The heater of a doner grill slides over a drip tray. Spatter and scraps must be kept from getting in under it from the meat's side.

Datum: the underside of the heater's 3 mm floor, on its centre line, at the heater's front.

- The floor's front edge is set back in a shallow V. It runs straight across for 18 mm each side at 158 mm behind the datum, then forward and outward at 25° to 186 mm each side.
- The guide blocks' inner faces are 278 mm each side of the centre.
- The tray's floor lies 88 mm below the datum. The heater moves 230 mm over it, and the part must never touch it.
- Combustion air must still get in below.
- Radiant burners stand just above the floor.
- Needed: 120 a year.

A skirt hung under the floor moves with the heater and needs no seal. It is 1.52 mm 304 sheet, which stands the heat, laser-cut as a strip and folded.

In plan it follows the floor's front edge, 4 mm behind it, with a 25° bend at each side of the middle. The setback leaves room for the weld to the underside. Beyond the V both wings run on almost straight to 270 mm from the centre, 8 mm short of the guide blocks.

It hangs 58 mm down. That closes two thirds of the 88 mm and leaves 30 mm over the tray for the burners' air and for a cleaning cloth. The bends stiffen the strip, so its lower edge stays plain and has no lip to hold fat.

The part in CadQuery (millimetres):

```python
"""Apron."""

import math
import cadquery as cq

SKIN = 1.52
BEND_R = {SKIN: 2}
BANK_ANGLE, BANK_ROOT, BANK_L = 25, (18, 158), 185
BANK_END = (BANK_ROOT[0] + BANK_L * math.cos(math.radians(BANK_ANGLE)), BANK_ROOT[1] - BANK_L * math.sin(math.radians(BANK_ANGLE)))
APRON_H = 58


def outline(corners):
    """A polygon; a third number rounds that corner."""
    points = [corner[:2] for corner in corners]
    sketch = cq.Sketch().polygon(points + points[:1])
    for u, v, radius in (corner for corner in corners if len(corner) == 3):
        sketch = sketch.reset().vertices(cq.selectors.NearestToPointSelector((u, v, 0))).fillet(radius)
    return sketch.reset()


def folded(path, gauge):
    """The section of a bent sheet whose metal lies to the left of the path."""
    points = [cq.Vector(*point) for point in path]
    ways = [(b - a).normalized() for a, b in zip(points, points[1:])]
    near, far = [], []
    for point, before, after in zip(points, ways[:1] + ways, ways + ways[-1:]):
        mitre = cq.Vector(-before.y - after.y, before.x + after.x) * (1 / (1 + before.dot(after)))
        turn, inner = before.cross(after).z, BEND_R[gauge]
        radii = [(), ()] if abs(turn) < 1e-6 else [(inner + gauge,), (inner,)][::1 if turn > 0 else -1]
        near.append((point.x, point.y, *radii[0]))
        far.append((point.x + mitre.x * gauge, point.y + mitre.y * gauge, *radii[1]))
    return outline(near + far[::-1])


def both_sides(right):
    """A path from left to right, from its right half."""
    return [(-u, v) for u, v in right[::-1]] + list(right)


def moved(points, du, dv):
    return [(u + du, v + dv) for u, v in points]


apron = (
    cq.Workplane("XY", origin=(0, 0, -APRON_H))
    .placeSketch(folded(both_sides(moved([BANK_ROOT, BANK_END, (270, 40)], 0, 4)), SKIN))
    .extrude(APRON_H)
)

result = apron
```
